A floor cleaning deck has two rollers under a 390 mm long hood, with a litter drawer between them. This part closes the hood's left end and carries the rollers' free ends. Positions: y rearward from the front roller's axis, z from the floor.

- Roller axes: y 0 and 130, z 34. Each bearing housing seats on the part's inner face with three M3 screws on a 34 mm circle, one screw at the top. The bearing is 28 mm in diameter; a 20 mm clip on its spindle lies just outside it.
- The hood spans y -41 to 170 and z 14 to 75. Between y 21 and 93 it rises to z 123, and its ledge under the drawer reaches down to z 8.5.
- The hood's end has M5 threads at y -34 and 163, z 68.
- The drawer, y 39.5 to 89.5 and z 11 to 88, must slide out past the fitted part.
- Cleaning staff remove the part by hand to change rollers.
- Each bearing takes 25 N. Water and detergent. 2,000 a year.

The drawer must pass while the bearings stay put, so the plate is an arch. Its opening is 51 mm wide and reaches z 89, which leaves 0.5 mm at each side of the drawer and 1 mm above. A bridge 34 mm high joins the two halves over it.

Flat 3 mm stainless steel suits the wet and the 25 N loads. It is laser-cut and passivated, with no bends, and tumbled because hands touch its edges.

A 22 mm hole at each roller axis clears the spindle's clip, yet is smaller than the 28 mm bearing, so the plate itself shuts the bearing into its housing.

Only two 5.5 mm holes fix the plate to the hood, for knurled screws. The lower edge stays 10 mm above the floor, and the outline follows the hood up to z 123 to close its end.

The part in build123d (millimetres):

```python
"""Service end. An arch, through which the bin draws out. It comes off on two thumb screws when a roller is changed.
Here the front roller's axis lies at y = -108, the plate's inner face at x = 195 and the floor at z = 0."""

import math
from build123d import *

SIDES = (1, -1)
T3 = 3
ROLLER_Z = 34
DRY_Y = -108
WET_Y = 22
DECK_X, DECK_Y, HOOD_Z, HOOD_FOOT = 195, (-149, 62), 75, 14
BAY_Y, BAY_Z, CHUTE_Y, BIN_RIM = (-69, -18), (11, 120), -84, 88  # room of the dust bin, and the chute ahead of it
HOOD_PORTS = ((-142, 68), (-80, 116), (-13, 79), (55, 68))
HOUSING_PCD = 34
LEFT = (1, 0, 0)


def seat(at, way):
    return Plane(at, z_dir=way).location


def seats(points, way, both=False):
    """Seats at points; with both, their mirror images on the right side follow."""
    return [seat((side * x, y, z), (side * way[0], *way[1:])) for side in SIDES[:1 + both] for x, y, z in points]


def ring_points(diameter, count, start=0):
    return [(diameter / 2 * math.cos(a), diameter / 2 * math.sin(a)) for a in (math.radians(start + 360 * k / count) for k in range(count))]


ROLLER_Y = (DRY_Y, WET_Y)
THUMB_SCREWS = seats([(DECK_X + T3, y, z) for y, z in HOOD_PORTS[::3]], LEFT)
HOUSING_SCREWS = seats([(DECK_X + T3, y + u, ROLLER_Z + v) for y in ROLLER_Y for u, v in ring_points(HOUSING_PCD, 3, 90)], LEFT, True)


def rod(diameter, start, end, end_diameter=None):
    """A cylinder, or a cone, between two points."""
    way = Vector(end) - Vector(start)
    plane = Plane(start, z_dir=way)
    return Solid.make_cylinder(diameter / 2, way.length, plane) if end_diameter is None else Solid.make_cone(diameter / 2, end_diameter / 2, way.length, plane)


def bores(places, diameter, depth=12, start=-0.5):
    """Holes under screw heads. A hole of a thread's own diameter is tapped."""
    return [place * rod(diameter, (0, 0, -start), (0, 0, -depth)) for place in places]


def outline(points, radius=0, both=False):
    """A flat outline with rounded corners; with both, the points are one half of it."""
    points = [*points, *((-x, y) for x, y in points[::-1] if x)] if both else points
    turning = sum(a[0] * b[1] - a[1] * b[0] for a, b in zip(points, [*points[1:], points[0]]))
    face = Face(Wire.make_polygon(points if turning > 0 else points[::-1]))
    return face.fillet_2d(radius, face.vertices()) if radius else face


def end_plate(tops):
    front, rear = DECK_Y
    with BuildSketch(mode=Mode.PRIVATE) as plate:
        add(outline([(front, HOOD_FOOT + 8), (front + 24, HOOD_FOOT - 4), (rear - 10, HOOD_FOOT - 4), (rear, HOOD_FOOT + 4), *tops], 4))
        with Locations(*((y, ROLLER_Z) for y in ROLLER_Y)):
            Circle(11, mode=Mode.SUBTRACT)
    return plate.sketch


low, top = HOOD_Z + 1, BAY_Z[1] + T3
with BuildPart() as plate:
    extrude(Plane.YZ.offset(DECK_X) * end_plate([(DECK_Y[1], low), (BAY_Y[1] + 26, low), (BAY_Y[1] + 6, top), (CHUTE_Y - 3, top), (CHUTE_Y - 8, low), (DECK_Y[0], low)]), amount=T3, dir=LEFT)
    with BuildSketch(Plane.YZ.offset(DECK_X)):
        add(outline([(BAY_Y[0], 0), (BAY_Y[1], 0), (BAY_Y[1], BIN_RIM + 1), (BAY_Y[0], BIN_RIM + 1)], 1))
    extrude(amount=T3, mode=Mode.SUBTRACT)
    add([*bores(THUMB_SCREWS, 5.5, 4), *bores(HOUSING_SCREWS, 3.4, 4)], mode=Mode.SUBTRACT)

result = plate.part
```
